- Eases the bend where a cable leaves its plug, and covers the plug's rear opening.
- Datum, mm: cable axis and the housing's rear face.
- Cable: PVC jacket, 4.5 across, ending 3.5 inside the face. It is bent to a 25 mm radius at the tightest.
- Housing: rear face 13.8 wide, 4.4 above to 7.6 below the axis. Round passage 6.0 across; in it a groove 9.0 wide and 6.4 high, 1.0 to 2.5 inside. The housing closes round it in two halves, above and below the axis.
- A release strap slides below, its top 4.35 under the axis. It then climbs round the cable, and is 4.15 under the axis at 10 behind the face.
- The 90 N cable pull is carried elsewhere.
- Indoors, 0 to 70 °C. Yearly need: 200,000.

TPU is flexible and bonds to a PVC jacket, so the boot is moulded directly on the cable. The mould parts through the cable's axis.

The sleeve ends 10 mm behind the face, where the strap starts to climb, and tapers from 8.4 to 8.2 mm. To let it share the bend, two ring grooves, with a slot on each side between them, cut it to a 1.25 mm wall in places. All are 0.8 mm wide, and the side slots run straight up and down so that they release from the mould.

A flat, 3.35 mm below the axis, clears the strap by at least 0.8 mm and still leaves 1.1 mm over the jacket.

Toward the plug, a flange 13.55 mm wide and 1.8 mm thick covers the opening. A 6.0 mm neck leads to an anchor of 9.0 x 6.4 x 1.5 mm, which the two housing halves trap. Being oblong, it also stops the boot turning.

The part in CadQuery (millimetres):

```python
"""Boot."""

import cadquery as cq

body_w = 13.55
block_l = 9.5
draft_out = 0.5
draft_in = 1.5
play = 0.1
wall = 1.0
seat_d = 6.0
cable_d = 4.5
jacket_y = -6.0
boot_l, boot_d, boot_tip_d, boot_r, flange_t, flange_h = 10.0, 8.4, 8.2, 0.4, 1.8, 8.6
groove_ats, side_slot_at, groove_w, groove_depth = (3.8, 7.8), 5.8, 0.8, 0.7
anchor_w, anchor_h, anchor_t, boot_flat = 9.0, 6.4, 1.5, 3.35  # the flat underneath clears the tab's strap


def make_cable_end():
    """The straight end of the jacket, inside the boot."""
    return (
        cq.Workplane("XZ", origin=(0, -boot_l, 0))
        .circle(cable_d / 2)
        .extrude(-boot_l - block_l - jacket_y)
    )


on_cable = True

# A ribbed sleeve: two ring grooves, and between them a slot on each side
section = (
    cq.Sketch()
    .polygon([(0, 0), (0, -boot_l), (boot_tip_d / 2, -boot_l), (boot_d / 2, 0), (0, 0)])
    .push([(boot_d / 2, -back) for back in groove_ats])
    .rect(2 * groove_depth, groove_w, mode="s")
    .reset()
    .vertices(cq.selectors.BoxSelector((boot_tip_d / 2 - play, -boot_l - 1, -1), (boot_d, -flange_t, 1)))
    .fillet(boot_r)
)
boot = cq.Workplane("XY").placeSketch(section).revolve(360, (0, 0, 0), (0, 1, 0))
side_slots = (
    cq.Workplane("XY")
    .pushPoints([(-boot_d / 2, -side_slot_at), (boot_d / 2, -side_slot_at)])
    .box(2 * groove_depth, groove_w, 2 * boot_d)
)
boot = boot.cut(side_slots)

for up in (-1, 1):
    half = cq.Plane(origin=(0, 0, 0), xDir=(up, 0, 0), normal=(0, 0, up))
    flange = (
        cq.Workplane(half)
        .center(0, -flange_t / 2)
        .rect(body_w, flange_t)
        .extrude(flange_h / 2, taper=draft_out)
    )
    anchor = (
        cq.Workplane(half)
        .center(0, wall + anchor_t / 2)
        .rect(anchor_w, anchor_t)
        .extrude(anchor_h / 2, taper=draft_in)
    )  # lies in the shells' groove
    boot = boot.union(flange).union(anchor)

neck = (
    cq.Workplane("XZ", origin=(0, -flange_t / 2, 0))
    .circle(seat_d / 2)
    .extrude(-flange_t / 2 - wall - anchor_t / 2)
)
boot = boot.union(neck)

underneath = (
    cq.Workplane("XY", origin=(0, 0, -boot_flat - boot_l))
    .box(4 * boot_l, 4 * boot_l, boot_l, centered=(True, True, False))
)
boot = boot.cut(underneath)

if on_cable:
    boot = boot.cut(make_cable_end())

result = boot
```
